A ring turns each contact rotor of a switch by 36 degrees, 18 to each side of centre, and is struck to do so. From the rotor's axis: the rotor ends in a key 13 mm across flats and 20.6 mm across its round ends, with 2 degrees of draft. Two hardened 5 mm pins, opposite each other at 13 mm radius, swing 50 degrees to each side of centre; they must leave the ring still for 64 degrees, then carry it with up to 3.6 N m. At right angles to them, two rods 2 mm thick lie 0.2 mm behind the ring, with 5.3 mm notches at 13.5 mm radius, and link it to its neighbours. A wall lies 2.3 mm behind the ring's back, a flange 5.2 mm in front of it. Soft stops of 16 mm diameter stand at 17.5 mm sideways and 18 mm up and down. The yearly number is 60,000.

Key bore, notches, stop ears and rod pins in one piece suit zinc die casting at 60,000 a year.

The ring is 29 mm in diameter and 5 mm thick. Two notches 5.4 mm wide follow the pins' circle, 62.4 degrees between end centres. That is 1.6 degrees less than the free travel and takes up the 0.2 mm of play at each end, so the pins push the ring fully home.

Two ears, 7.5 mm wide and centred at 18.5 mm, touch the soft stops just at 18 degrees. On the back, two cast pins of 5 mm diameter and 2.1 mm length engage the rods and stay clear of the wall.

The bore has the key's own 2 degrees of draft and 0.1 mm of play, so the two turn together with little lost motion. The thinnest wall, about 1.9 mm, lies between the bore and the notch ends, where the pins strike; it is the place to watch in the endurance test.

The model, in build123d:

```python
"""Drive ring. The drive pins run free until well past dead centre, and then strike it; its ears end the swing on the buffers."""

import math
from contextlib import contextmanager
from build123d import *

CUT = Mode.SUBTRACT
DRAFT, CAST_DRAFT = 0.5, 2
PLAY = 0.2
ROTOR_SWING = 36
JOURNAL_D = 21
KEY_W = 13
KEY_D = 20.6
PIN_D = 5
SHEET = 2
ROD_R = 13.5
RING_R = 14.5
RING_T = 5
EAR_R = 18.5
EAR_D = 7.5
CRANK_SWING = 100
CRANK_R = 13


def outline(corners):
    """The face inside corners (x, y, radius)."""
    with BuildSketch(mode=Mode.PRIVATE) as face:
        Polygon(*[c[:2] for c in corners], align=None)
        for x, y, radius in corners:
            if radius:
                fillet(face.vertices().sort_by_distance((x, y, 0))[0], radius)
    return face.sketch


def circles(places, d, mode=Mode.ADD):
    with Locations(*places):
        Circle(d / 2, mode=mode)


def both_ends(xs):
    """Places along x, each also turned half round: here, the two opposite notches."""
    return Locations(*[Location((x, 0, 0), turn) for x in xs for turn in (0, 180)])


@contextmanager
def extruded(z0, z1, mode=Mode.ADD, draft=DRAFT, true_at=None):
    """A sketch that is extruded from z0 to z1, narrowing by the draft; it has its drawn sizes at z0, or at true_at."""
    with BuildSketch(mode=Mode.PRIVATE) as sketch:
        yield sketch
    way, solids = Vector(0, 0, z1 - z0), []
    for face in sketch.faces():
        solid = Solid.extrude(Pos(0, 0, z0) * face, way)
        walls = [f for f in solid.faces() if abs(f.normal_at().Z) < 0.5]
        solids.append(solid.draft(walls, Plane((0, 0, z0 if true_at is None else true_at), z_dir=way), draft) if draft else solid)
    with Locations(Location()):
        add(solids, mode=mode)


def rotor_key(play=0.0):
    Circle((KEY_D + play) / 2)
    Rectangle(KEY_W + play, JOURNAL_D, mode=Mode.INTERSECT)


def curved_slot(r, half, width):
    """Corners (x, y, radius) of a slot on the radius r, half degrees to each side of x, with round ends."""
    def corner(radius, angle, rounding, out=0.0):
        return (*tuple(Vector(radius, out).rotate(Axis.Z, angle))[:2], rounding)

    mid = math.cos(math.radians(half / 2))
    side = [corner((r + width / 2) / mid, half / 2, r + width / 2 - 0.1), corner(r + width / 2, half, width / 2 - 0.05, width / 2),
            corner(r - width / 2, half, width / 2 - 0.05, width / 2), corner((r - width / 2) / mid, half / 2, r - width / 2 - 0.1)]
    return side + [(x, -y, rounding) for x, y, rounding in side[::-1]]


def ring_bore():
    with BuildPart(mode=Mode.PRIVATE) as bore:
        with extruded(0, RING_T, draft=CAST_DRAFT):
            rotor_key(0.1)
    return bore.part


free = (CRANK_SWING - ROTOR_SWING) / 2
with BuildPart() as ring:
    with extruded(0, RING_T, draft=1):
        Circle(RING_R)
        with both_ends([0]):
            add(outline(curved_slot(CRANK_R, free - 0.8, PIN_D + 2 * PLAY)), mode=CUT)
        SlotCenterToCenter(2 * EAR_R, EAR_D, rotation=90)
    with extruded(0, -SHEET - 0.1, draft=0):
        circles([(0, -ROD_R), (0, ROD_R)], PIN_D)
    add(ring_bore(), mode=CUT)

result = ring.part
```
